- Small driving gear for a battery toy. One sits on the motor shaft, one on an upright spindle; the same piece serves both. 200,000 a year.
- Shafts: steel, 1.5 mm, knurled. It must not slip on them.
- Each one drives an acetal crown gear at right angles, module 0.4, 20 degrees: 24 teeth for 3 to 1, or 18 teeth for 2.25 to 1.
- Measured from the pinion's axis, the crown's tooth roots lie at 2.2 mm and its tips at 1.34 to 1.40 mm.
- Room along the motor shaft, from the can's face: 1.2 to 4.9 mm, with the crown's teeth between 1.7 and 2.9 mm.
- Room along the spindle, from the axle's centre: 1.8 to 5.6 mm, teeth between 3.5 and 4.4 mm.
- Torque: up to 16 mN m on the spindle if a child holds the wheel.
- Greased once, for life.

The ratios and the mating gears settle the count: 24 / 3 and 18 / 2.25 both give 8 teeth. Nylon suits it twice over. It runs well against acetal, and it stretches over a shaft without cracking: the 1.45 mm bore on a 1.5 mm shaft is a strain of 3.4 percent.

An 8 tooth gear of module 0.4 has thin, undercut roots, so I shift the profile outward by 0.4 module. The tips then reach 2.12 mm and the roots 1.26 mm from the axis, which leaves 0.08 mm or more to the crown's roots and tips. Between tooth root and bore there is 0.53 mm of wall.

It is 3 mm long, much longer than the crown's face, to give the press fit its length and to cover the teeth in both places. The section is the same all along, so it draws straight out of the mould. With a held wheel the tooth force is 16 / 1.6 = 10 N, which needs a test.

The part in build123d (millimetres):

```python
"""Pinion. Z runs along its shaft; the end at z = 0 lies 1.5 mm from the can's face on the motor, and 2.5 mm from the axle's centre on the spindle."""

import math
from build123d import *

TIGHT = 1.45
MODULE, PRESSURE, BACKLASH = 0.4, 20, 0.06
PINION_TEETH = 8
PINION_SHIFT = 0.4
PINION_L = 3
CUT = Mode.SUBTRACT


def tan(degrees):
    return math.tan(math.radians(degrees))


def polar(r, degrees):
    return r * math.cos(math.radians(degrees)), r * math.sin(math.radians(degrees))


def outline(points, grow=0.0):
    """A closed wire through (x, y, corner radius), grown outward."""
    spots = [Vector(*p[:2]) for p in points]
    sense = math.copysign(1, sum(a.cross(b).Z for a, b in zip(spots, spots[1:] + spots[:1])))
    corners = []
    for k, point in enumerate(points):
        u, v = (spots[k] - spots[k - 1]).normalized(), (spots[(k + 1) % len(spots)] - spots[k]).normalized()
        turn = math.atan2(u.cross(v).Z, u.dot(v))
        at = spots[k] + (u + v).normalized().cross(Vector(0, 0, sense)) * (grow / math.cos(turn / 2))
        r = point[2] + grow * math.copysign(1, turn * sense) if len(point) > 2 and point[2] else 0
        run = r * abs(math.tan(turn / 2))
        corners.append((at - u * run, at + (v - u).normalized() * (r / math.cos(turn / 2) - r), at + v * run) if r else (at, None, at))
    edges = []
    for (start, middle, end), following in zip(corners, corners[1:] + corners[:1]):
        if middle is not None:
            edges.append(Edge.make_three_point_arc(start, middle, end))
        edges.append(Edge.make_line(end, following[0]))
    return Wire(edges)


def turned(profile):
    """A body of revolution about Z, from (radius, z, corner radius)."""
    return Solid.revolve(Face(Plane.XZ * outline(profile)), 360, Axis.Z)


def bore(x, y, mouth, end, d, lead=0.3, on=Plane.XY, draft=0.0):
    """A hole with a lead-in at its mouth."""
    way = math.copysign(lead, end - mouth)
    return on.location * Pos(x, y) * turned(((0, mouth), (d / 2 + lead, mouth), (d / 2, mouth + way), (d / 2 - tan(draft) * abs(end - mouth), end), (0, end)))


def involute(angle):
    return math.tan(angle) - angle


def half_tooth(teeth, shift, r):
    """Half the angle, in radians, that an involute tooth takes up at radius r."""
    pressure = math.radians(PRESSURE)
    base = MODULE * teeth / 2 * math.cos(pressure)
    return (math.pi / 2 + 2 * shift * math.tan(pressure) - BACKLASH / 2 / MODULE) / teeth + involute(pressure) - involute(math.acos(min(1, base / r)))


def spur_face(teeth, shift, phase=0.0):
    """Involute teeth; at phase 0 one points along +X."""
    pitch = MODULE * teeth / 2
    root, tip = pitch + MODULE * (shift - 1.25), pitch + MODULE * (1 + min(shift, 0.3))
    start = max(root, pitch * math.cos(math.radians(PRESSURE)))
    edges = []
    for k in range(teeth):
        def at(r, side, tooth=k):
            return polar(r, phase + tooth * 360 / teeth + side * math.degrees(half_tooth(teeth, shift, r)))
        middle = (start + tip) / 2
        edges += [Edge.make_three_point_arc(at(start, -1), at(middle, -1), at(tip, -1)), Edge.make_line(at(tip, -1), at(tip, 1)),
                  Edge.make_three_point_arc(at(tip, 1), at(middle, 1), at(start, 1))]
        if start > root + 0.02:
            edges += [Edge.make_line(at(start, 1), at(root, 1)), Edge.make_line(at(root, 1), at(root, -1, k + 1)), Edge.make_line(at(root, -1, k + 1), at(start, -1, k + 1))]
        else:
            edges.append(Edge.make_line(at(start, 1), at(start, -1, k + 1)))
    return Face(Wire(edges))


with BuildPart() as pinion:
    extrude(spur_face(PINION_TEETH, PINION_SHIFT), PINION_L, dir=(0, 0, 1))
    add(bore(0, 0, 0, PINION_L, TIGHT, 0.15), mode=CUT)

result = pinion.part
```
